- Clamps an end cap to the barrel of an air cylinder, and offers the user an M5 mounting thread from outside.
- Datum: the cap's face under the head. Above it is a pocket 12.6 across and 7.25 deep; nothing may stand out of it.
- Below it the cap is 5.5 thick, with an 8.2 hole.
- The barrel's M6 thread starts there, countersunk 0.8. In some corners it is usable only to 15.6 below the datum, with a moving rod further down.
- The user's M5 screw needs 6 mm of thread.
- It is driven by a 6 mm hexagon key that comes through a 7 mm hole.
- Worst pull about 700 N as the piston lands, and 368 N at 15 bar proof, plus preload.
- Indoors, 5 to 60 degrees C.
- 30,000 a year.

Two threads must share one short screw. An M5 thread cut into an M6 shank would leave almost no wall. So a sleeve 7.5 across and 3 long sits under the head, inside the cap's 8.2 hole, and leaves 1.25 round the M5. Its section there is π/4 × (7.5² − 5²) = 24.5 mm², more than the 20.1 of the M6 thread. A 30 degree cone then leads down to the shank.

At 30,000 a year the blank is cold headed with its socket and the M6 thread is rolled; only the M5 is drilled and tapped. 23MnB4 heads well and tempers to class 8.8. Zinc plating guards it.

The head is 12 x 7, 0.25 below the pocket's rim. The socket is 3 deep and 6.08 across flats, so a 6 mm key still enters after plating and the M5 screw passes through. The 15 mm shank ends 0.6 short of the usable thread's end. A landing gives 700 / 20.1 = 35 MPa before preload.

CAD program (FreeCAD, mm):

```python
"""Collar screw. The face under the head is z = 0."""

import math

import FreeCAD as App
import Part
from FreeCAD import Vector

FINE_EDGE = 0.15
PITCH = {4: 0.7, 5: 0.8, 6: 1.0}
DRILL_POINT = 140
LEAD_ANGLE = 30
TIE_THREAD = 6
HEAD_D, HEAD_HEIGHT = 12, 7
HEAD_RADIUS = 0.8
TIP_EDGE = 0.5
SOCKET_KEY = 6  # ISO 2936
SOCKET_FLATS = SOCKET_KEY + 0.08  # the ISO 4762 socket for that key, 6.02 to 6.14 when plated
SOCKET_DEPTH = 3
SOCKET_FLOOR = HEAD_HEIGHT - SOCKET_DEPTH
SLEEVE_D, SLEEVE_LENGTH = 7.5, 3
SHANK_LENGTH, SHANK_THREAD = 15, 9
SHANK_BLANK = TIE_THREAD - 0.65 * PITCH[TIE_THREAD]
SHANK_CONE = (SLEEVE_D - SHANK_BLANK) / 2 / math.tan(math.radians(LEAD_ANGLE))
MOUNT_THREAD = 5  # M5 mounting thread
MOUNT_DEPTH, MOUNT_DRILLED = 6, 7.4  # below the socket


def core_d(thread):
    return thread - PITCH[thread]


def point_length(d):
    return d / 2 / math.tan(math.radians(DRILL_POINT / 2))


def half_section(*points):
    """A turned shape's half section from (radius, z) corners."""
    corners = [Vector(r, 0, z) for r, z in points]
    return Part.Face(Part.makePolygon(corners + corners[:1]))


def drilled(d, depth):
    """Half section of a drilled hole that runs down from z = 0."""
    return [(d / 2, -depth), (0, -depth - point_length(d)), (0, 0)]


def tapped_hole(thread, tapped, depth, sink=FINE_EDGE):
    """A countersunk blind thread that runs down from z = 0."""
    r, core = thread / 2, core_d(thread)
    section = half_section((r + sink, 0), (r, -sink), (r, -tapped), (core / 2, -tapped), *drilled(core, depth))
    return section.revolve(Vector(0, 0, 0), Vector(0, 0, 1), 360)


thread_from = SHANK_LENGTH - SHANK_THREAD
head = Part.makeCylinder(HEAD_D / 2, HEAD_HEIGHT)
head = head.makeFillet(HEAD_RADIUS, [e for e in head.Edges if e.CenterOfMass.z > HEAD_HEIGHT - 0.01])
shank = half_section(
    (0, 0), (SLEEVE_D / 2, 0), (SLEEVE_D / 2, -SLEEVE_LENGTH), (SHANK_BLANK / 2, -SLEEVE_LENGTH - SHANK_CONE),
    (SHANK_BLANK / 2, -thread_from), (TIE_THREAD / 2, -thread_from), (TIE_THREAD / 2, -SHANK_LENGTH + TIP_EDGE),
    (TIE_THREAD / 2 - TIP_EDGE, -SHANK_LENGTH), (0, -SHANK_LENGTH)).revolve(Vector(0, 0, 0), Vector(0, 0, 1), 360)
screw = head.fuse(shank).removeSplitter()

socket_r = SOCKET_FLATS / 2 / math.cos(math.radians(30))  # to the corners
corners = [
    Vector(socket_r * math.cos(math.radians(a)), socket_r * math.sin(math.radians(a)), SOCKET_FLOOR)
    for a in range(0, 360, 60)
]
socket = Part.Face(Part.makePolygon(corners + corners[:1])).extrude(Vector(0, 0, SOCKET_DEPTH))
screw = screw.cut(socket)
screw = screw.cut(tapped_hole(MOUNT_THREAD, MOUNT_DEPTH, MOUNT_DRILLED).translated(Vector(0, 0, SOCKET_FLOOR)))

result = screw
Part.show(result)
```
